- The disc that joins shaft, magnet ring and propeller of a small flooded thruster motor.
- Heights are from the face on which the propeller seats, toward the motor.
- Propeller: two M2 screws, 14.6 apart, reaching 4 mm in.
- Shaft: 3.03 dia where it sits in the disc, with a 4.5 dia head behind the propeller face.
- Magnet ring: bore 21, outside 22.6, its end at height 3.
- Fixed bush flange: 7.5 dia, its face at height 5.25. The disc runs against it in forward thrust and needs 0.1 of end play.
- 0.08 N m peak, 10 N thrust, 4,500 rpm.
- Fresh and sea water all round.
- 12,000 a year.

Everything here is round and must run true to the shaft, so the hub is turned from 6061 and anodised against sea water.

A flange 22.6 across and 3 thick carries the end of the magnet ring. Above it a 20.96 mm spigot centres the ring, with 0.02 all round for adhesive. The top face lies at 5.15, which gives the 0.1 mm of play. Under 10 N it bears on the bush with about 0.3 MPa.

The bore is 3.023 ± 0.003, measured after anodising, so the shaft presses in by 0.004 to 0.010, which grips with about 55 to 140 MPa. A plain 3.00 bore would leave 0.03. That is too tight: it calls for some 430 MPa at the bore, where 6061-T6 begins to yield at about 160. Even 20 MPa of grip at a friction of 0.1 would hold 0.15 N m, about twice the peak. Both M2 threads go right through the 5.15 mm, so a 4 mm screw end never bottoms.

The model, in FreeCAD:

```python
"""Rotor hub. The propeller's face, height 0 in the brief, lies at z = -40; +z points toward the motor."""

import FreeCAD as App
import Part
from FreeCAD import Vector
from math import cos, radians, sin

POD_PCR = 7.3
TUBE_END = -34
ROTOR_D = 22.6
ROTOR_BORE = 21
SHAFT_BORE = 3.023  # within 0.003, measured after anodising; the shaft is 3.03 here
BUSH_T = 0.75
END_PLAY = 0.1
ROTOR_STEP = -37
ROTOR_END = -40


def polar(r, angle, z=0):
    return Vector(r * cos(radians(angle)), r * sin(radians(angle)), z)


def corners(profile):
    """The points of a half section (r, z); a third number chamfers that corner."""
    places = [Vector(p[0], 0, p[1]) for p in profile]
    points = []
    for k, p in enumerate(profile):
        here = places[k]
        if len(p) > 2:
            for near in (places[k - 1], places[(k + 1) % len(places)]):
                points.append(here + (near - here).normalize() * p[2])
        else:
            points.append(here)
    return points


def lathe(profile):
    """A half section turned about z."""
    points = corners(profile)
    face = Part.Face(Part.makePolygon(points + [points[0]]))
    return face.revolve(Vector(0, 0, 0), Vector(0, 0, 1), 360)


PROPELLER_SCREWS = [polar(POD_PCR, a) for a in (0, 180)]
UP = Vector(0, 0, 1)
ROTOR_FACE = TUBE_END - BUSH_T - END_PLAY
ROTOR_HUB = [
    (SHAFT_BORE / 2, ROTOR_FACE, 0.2),
    (ROTOR_BORE / 2 - 0.02, ROTOR_FACE, 0.3),
    (ROTOR_BORE / 2 - 0.02, ROTOR_STEP),
    (ROTOR_D / 2, ROTOR_STEP),
    (ROTOR_D / 2, ROTOR_END, 0.4),
    (SHAFT_BORE / 2, ROTOR_END),
]
# M2 threads right through, at their nominal diameter
ROTOR_HOLES = [
    Part.makeCylinder(2 / 2, ROTOR_FACE - ROTOR_END + 0.4, p + UP * (ROTOR_END - 0.2))
    for p in PROPELLER_SCREWS
]

result = lathe(ROTOR_HUB).cut(ROTOR_HOLES)
Part.show(result)
```
